Datum: pipe axis and blade mid-plane; y toward the outlet, z up.
- Pressure housing of an air-operated DN80 knife gate valve.
- Flanges 51 mm apart; eight M16 on a 160 circle, straddling the centre lines.
- Blade 98 × 7, tip radius 49, lowest point z −54; lifts 110.
- Outlet side: split slide ring, 97.4 outside, back 99.2 across, y 3.8 to 6.3; rubber seat, lip 88, foot 92 at y 10.5 to 12.5; press-in sleeve 83.08, collar 94.4 × 3 at the outlet face.
- Packing and guides fill 110 × 19, z 94 to 120; gland nose enters above. Two M10 gland studs, x ±69.
- Yoke plates: M10 at x ±27.5, z 112, on y ±38; and at x ±69, z 101.5, on y ±16.5.
- 16 bar sludge, 60 °C, tested at 24; up to 4 bar from behind; cylinder thrust 7.1 kN.
- 1,500 a year.

The inside is a deep chamber with a narrow slot above it, so I cast the body in sand on one core and part it in the blade's plane. Ductile iron takes the bolt and thrust loads; epoxy keeps the water off it.

The ring is 130 across. Four lugs serve four of the eight bolt places, and the bolts at the other four pass about 7 mm outside the ring. The upper lugs have blind M16 threads, 12 deep from each side: a through hole would open into the 11 mm blade slot, and 3.8 mm of iron is left as it is.

A milled groove 99.4 wide guides the blade's edges. Two ribs back its inlet face, and two low wedges with 15° ramps hold it toward the seat. The slide ring sits in a dovetail, 98 across at the mouth and 100.2 at the floor. Forked ears let the gland studs swing in from the side.

CAD program (build123d, mm):

```python
"""Body."""

from math import atan, cos, degrees, radians, sin, sqrt, tan
from build123d import *

DN, FACE_TO_FACE, RING_D, MOUTH_D, MOUTH_L, MOUTH_EDGE = 80, 51, 130, 86, 5, 1
FLANGE_CIRCLE, FLANGE_ANGLE, LUG_HOLE, LUG_THREAD, LUG_DEPTH = 160, 22.5, 22, 16, 12
LUG_W, LUG_REACH, LUG_SETBACK, LUG_BLEND, NOTCH_R = 37, 84, 1, 14, 6
CHEST_W, CHEST_T, FLARE, FLARE_Z, HEAD_Z, FLARE_R = 112, 26, 4, 58, 80, 40
EAR_X, EAR_Z, EAR_H, EAR_R, FORK_W, STUD_X = 78, 102, 23, 4, 11, 69
WEDGE_ANGLE, WEDGE_W, WEDGE_R, RIB_X, RIB_Z = 33, 11, 44.5, 45, -15  # two wedges low in the inlet, and a guide rib at each side
BODY_DRAFT = 1.5
CAST_R = 3
RIM_R = 5
FACE_STOCK = 2
TOP_Z, BOSS_D, EAR_ROOT, NUT_SEAT_D, NUT_SEAT_X, NUT_SEAT_Z = 123, 21, 50, 25, 72, 92.5
CHAMBER_D, SLOT_W, SLOT_T, SLOT_Z, SLOT_LEAD, LAND_STOCK = 108, 102, 11, 26, (10, 15), 1.6  # lead: length, angle
GROOVE_D, GROOVE_W, GROOVE_R, LAND_Y, RIB_Y, RIB_END, WEDGE_Y = 114, 99.4, 25, 4.8, 4, -30, 3.7
WEDGE_RAMP, RAMP_SPAN = (3, 15), 43  # length and angle; degrees to each side of the bottom
SLIDE_D = 97.4
SLIDE_Y = 3.8
SLIDE_T = 2.5
SLIDE_BARB = 1.1
SLIDE_PLAY = 0.3
OUTLET_D, SEAT_D, SEAT_GROOVE_D, SEAT_Y = 83, 88.5, 95, 12.5
SEAT_FOOT_L = 2
COLLAR_D = 95
COLLAR_L = 3
BLADE_W = 98
BLADE_T = 7
EDGE_R = 1.5
PACKING = 6
CORD_H = 3
GUIDE_H = 11
NOSE_IN = 3
WEB_Y = 38
FLANGE_Y = 16.5
FOOT_BOLT = (27.5, 112)
EAR_BOLT = (69, 101.5)
PITCH = {8: 1.25, 10: 1.5, 16: 2}
BOSS_TAP_L = 18
BREAK = 0.5
FACE_Y = FACE_TO_FACE / 2
LUG_X, LUG_Z = FLANGE_CIRCLE / 2 * sin(radians(FLANGE_ANGLE)), FLANGE_CIRCLE / 2 * cos(radians(FLANGE_ANGLE))
AXIS = LUG_REACH * cos(radians(FLANGE_ANGLE)) + LUG_W / 2
BOX = (BLADE_W + 2 * PACKING, BLADE_T + 2 * PACKING, EDGE_R + PACKING)
PACKING_Z = TOP_Z - NOSE_IN - 2 * PACKING - CORD_H
BOX_Z = PACKING_Z - GUIDE_H
GROOVE_CORNER = GROOVE_W / 2 - GROOVE_R, sqrt((GROOVE_D / 2 - GROOVE_R) ** 2 - (GROOVE_W / 2 - GROOVE_R) ** 2)
SLIDE_FLOOR_Y, RECESS_D = SLIDE_Y + SLIDE_T, SLIDE_D + 2 * SLIDE_PLAY
UP, SIDES = (Align.CENTER, Align.CENTER, Align.MIN), (Rot(), Rot(Z=180))


def pair(x, z):
    return [(x, z), (-x, z)]


def across(y):
    """The plane square to the pipe at y, facing the inlet."""
    return Plane.XZ.offset(-y)


def turned(*points):
    """A solid of revolution about z through (diameter, z) points."""
    with BuildPart() as solid:
        with BuildSketch(Plane.XZ):
            Polygon(*[(d / 2, z) for d, z in points], align=None)
        revolve()
    return solid.part


def drill_point(d, angle):
    return d / 2 / tan(radians(angle / 2))


def drilling(*steps):
    """A stepped hole down from z = 0. Each step is (diameter, depth) if its floor is flat, or (diameter, depth, point angle)."""
    points, z = [(0, 0)], 0
    for (d, depth, *angle), (after, *_) in zip(steps, [*steps[1:], (0,)]):
        points += [(d, z), (d, -depth)]
        z = -depth - (drill_point(d - after, *angle) if angle else 0)
    return turned(*points, (0, z))


def tapping(d, depth, pitch=None):
    """The steps of a blind thread and of the tap drill under it."""
    pitch = pitch or PITCH[d]
    return (d, depth), (round(d - pitch, 1), depth + 2.5 * pitch, 140)


def body_outline():
    with BuildSketch() as outline:
        Circle(RING_D / 2)
        for reach, start in ((FLANGE_CIRCLE / 2, 90), (LUG_REACH, 270)):
            with PolarLocations(reach / 2, 2, start - FLANGE_ANGLE, 2 * FLANGE_ANGLE, endpoint=True):
                SlotCenterToCenter(reach, LUG_W)
        roots = [v for v in outline.vertices() if abs(Vector(v).length - RING_D / 2) < 0.01 and abs(v.Y) > 1]
        fillet([v for v in roots if abs(v.X) > LUG_X], LUG_BLEND)
        fillet([v for v in outline.vertices() if abs(v.X) < LUG_W / 4 and abs(v.Y) < RING_D / 2], NOTCH_R)
    return outline.sketch


def body_casting():
    """The outside of the body, before its top and gasket faces are cut. It is parted in the blade's plane."""
    with BuildPart() as wafer:
        with BuildSketch(Plane.XZ):
            add(body_outline())
        extrude(amount=FACE_Y + FACE_STOCK, taper=BODY_DRAFT)
        fillet(wafer.faces().sort_by(Axis.Y)[0].edges(), RIM_R)
        with BuildSketch(across(LUG_SETBACK - FACE_Y)):  # the upper lugs stand back from the gasket face
            with Locations((0, FLANGE_CIRCLE / 2)):
                Rectangle(RING_D, FLANGE_CIRCLE / 2)
            Circle(RING_D / 2 - BREAK, mode=Mode.SUBTRACT)
        extrude(amount=LUG_SETBACK + FACE_STOCK, mode=Mode.SUBTRACT)
        mirror(about=Plane.XZ)
    with BuildPart() as chest:
        with BuildSketch():
            SlotOverall(CHEST_W, CHEST_T)
        extrude(amount=FLARE_Z)
        extrude(chest.faces().sort_by(Axis.Z)[-1], HEAD_Z - FLARE_Z, taper=-degrees(atan(FLARE / (HEAD_Z - FLARE_Z))))
        extrude(chest.faces().sort_by(Axis.Z)[-1], TOP_Z + 2 * CAST_R - HEAD_Z)
        fillet([e for z in (FLARE_Z, HEAD_Z) for e in chest.edges().filter_by_position(Axis.Z, z - 0.1, z + 0.1)], FLARE_R)
    with BuildPart() as bosses:
        with BuildSketch(Plane.XZ):
            with Locations(pair(*FOOT_BOLT)):
                Circle(BOSS_D / 2)
        extrude(amount=WEB_Y, taper=BODY_DRAFT, both=True)
    with BuildPart() as casting:
        add([wafer.part, chest.part, bosses.part])
        fillet(new_edges(wafer.part, chest.part, bosses.part, combined=casting.part), CAST_R)
        with BuildSketch(Plane.XZ):  # ears
            with Locations(pair((EAR_X + EAR_ROOT) / 2, EAR_Z)):
                RectangleRounded(EAR_X - EAR_ROOT, EAR_H, EAR_R)
        extrude(amount=FLANGE_Y, taper=BODY_DRAFT, both=True)
    return casting.part


def body_chamber():
    """The cored room: the inlet chamber between ribs and wedges, and the slot up to the stuffing box."""
    with BuildPart() as room:
        with BuildSketch(Plane.XZ) as chamber:
            Circle(CHAMBER_D / 2)
            with Locations(pair(RIB_X + DN / 2, RIB_Z + DN / 2)):
                RectangleRounded(DN, DN, CAST_R / 2, mode=Mode.SUBTRACT)
            with PolarLocations(WEDGE_R + DN / 2, 2, 270 - WEDGE_ANGLE, 2 * WEDGE_ANGLE, endpoint=True):
                RectangleRounded(DN, WEDGE_W, CAST_R / 2, mode=Mode.SUBTRACT)
            fillet(chamber.vertices().filter_by(lambda v: abs(Vector(v).length - CHAMBER_D / 2) < 0.01), CAST_R)
        extrude(amount=FACE_Y - MOUTH_L, taper=BODY_DRAFT)
        extrude(chamber.sketch, LAND_STOCK - LAND_Y, taper=BODY_DRAFT)
        fillet([e for end in (0, -1) for e in room.faces().sort_by(Axis.Y)[end].edges()], CAST_R - 1)
        with BuildSketch(Plane.XY.offset(SLOT_Z)) as slot:
            SlotOverall(SLOT_W, SLOT_T)
        extrude(amount=TOP_Z - SLOT_Z)
        extrude(slot.sketch, -SLOT_LEAD[0], taper=SLOT_LEAD[1])  # it leads the blade's edges in behind the ribs
        with BuildSketch(across(SLOT_T / 2)):
            Circle(CHAMBER_D / 2 - BREAK)
        extrude(amount=SLOT_T / 2 - LAND_Y + LAND_STOCK, taper=45, mode=Mode.SUBTRACT)
    return room.part


def blade_groove():
    """Its walls guide the blade's edges, and the ribs its inlet face. The wedges' ramps meet that face and press it on the seat."""
    run, slope = WEDGE_RAMP[0] + 1, tan(radians(WEDGE_RAMP[1]))
    with BuildPart() as groove:
        with BuildSketch(across(LAND_Y)) as outline:
            Circle(GROOVE_D / 2)
            Rectangle(GROOVE_W, 2 * GROOVE_D, mode=Mode.INTERSECT)
            fillet(outline.vertices(), GROOVE_R)
        extrude(amount=LAND_Y + WEDGE_Y)
        with BuildSketch(across(-WEDGE_Y)), Locations((0, RIB_END)):
            RectangleRounded(GROOVE_W, GROOVE_CORNER[1] + GROOVE_R - RIB_END, GROOVE_R, align=(Align.CENTER, Align.MIN))
        extrude(amount=RIB_Y - WEDGE_Y)
        with BuildSketch(Plane.ZY.rotated((0, 180 - RAMP_SPAN, 0))), Locations((WEDGE_R + WEDGE_RAMP[0], -WEDGE_Y)):
            Polygon((0, 0), (-run, 0), (-run, -run * slope), align=None)
        revolve(axis=Axis.Y, revolution_arc=2 * RAMP_SPAN)
    return groove.part


with BuildPart() as body:
    add(body_casting())
    split(bisect_by=Plane.XY.offset(TOP_Z), keep=Keep.BOTTOM)
    add(body_chamber(), mode=Mode.SUBTRACT)
    add(blade_groove(), mode=Mode.SUBTRACT)
    for side in SIDES:
        with Locations(side * Location(across(-FACE_Y))):  # gasket faces
            Box(RING_D, 2 * AXIS, FACE_STOCK, align=UP, mode=Mode.SUBTRACT)
    foot_y, collar_y = SEAT_Y - SEAT_FOOT_L, FACE_Y - COLLAR_L
    with Locations(Rot(X=-90)):  # mouth, the slide ring's dovetail, seat recess and the retainer's seat
        add(turned((0, -FACE_Y), (MOUTH_D + 2 * MOUTH_EDGE, -FACE_Y), (MOUTH_D, MOUTH_EDGE - FACE_Y), (MOUTH_D, LAND_Y - BREAK), (RECESS_D, LAND_Y - BREAK),
                   (RECESS_D, SLIDE_FLOOR_Y - SLIDE_BARB), (RECESS_D + 2 * SLIDE_BARB, SLIDE_FLOOR_Y), (SEAT_D, SLIDE_FLOOR_Y),
                   (SEAT_D, foot_y), (SEAT_GROOVE_D, foot_y), (SEAT_GROOVE_D, SEAT_Y), (OUTLET_D, SEAT_Y), (OUTLET_D, collar_y),
                   (COLLAR_D, collar_y), (COLLAR_D, FACE_Y), (0, FACE_Y)), mode=Mode.SUBTRACT)
    with BuildSketch(Plane.XY.offset(BOX_Z)):  # stuffing box
        RectangleRounded(*BOX)
    extrude(amount=TOP_Z - BOX_Z, mode=Mode.SUBTRACT)
    with BuildSketch(Plane.XY.offset(NUT_SEAT_Z)):  # forks for the gland studs
        with Locations(pair(EAR_X, 0)):
            SlotCenterToCenter(2 * (EAR_X - STUD_X), FORK_W)
    extrude(amount=EAR_H, mode=Mode.SUBTRACT)
    with BuildSketch(Plane.XY.offset(NUT_SEAT_Z)):
        with Locations(pair(EAR_X, 0)):
            SlotCenterToCenter(2 * (EAR_X - NUT_SEAT_X), NUT_SEAT_D)
    extrude(amount=-EAR_R, mode=Mode.SUBTRACT)
    with BuildSketch(Plane.XZ):
        with Locations(pair(LUG_X, -LUG_Z)):
            Circle(LUG_HOLE / 2)
        with Locations(pair(*EAR_BOLT)):
            Circle(10 / 2)
    extrude(amount=FACE_Y, both=True, mode=Mode.SUBTRACT)
    for side in SIDES:
        with Locations(side * Location(across(LUG_SETBACK - FACE_Y))), Locations(pair(LUG_X, LUG_Z)):
            add(drilling((LUG_THREAD, LUG_DEPTH), (LUG_THREAD - PITCH[16], LUG_DEPTH + 1.6 * PITCH[16])), mode=Mode.SUBTRACT)
        with Locations(side * Location(across(-WEB_Y))), Locations(pair(*FOOT_BOLT)):
            add(drilling(*tapping(10, BOSS_TAP_L)), mode=Mode.SUBTRACT)

result = body.part
```
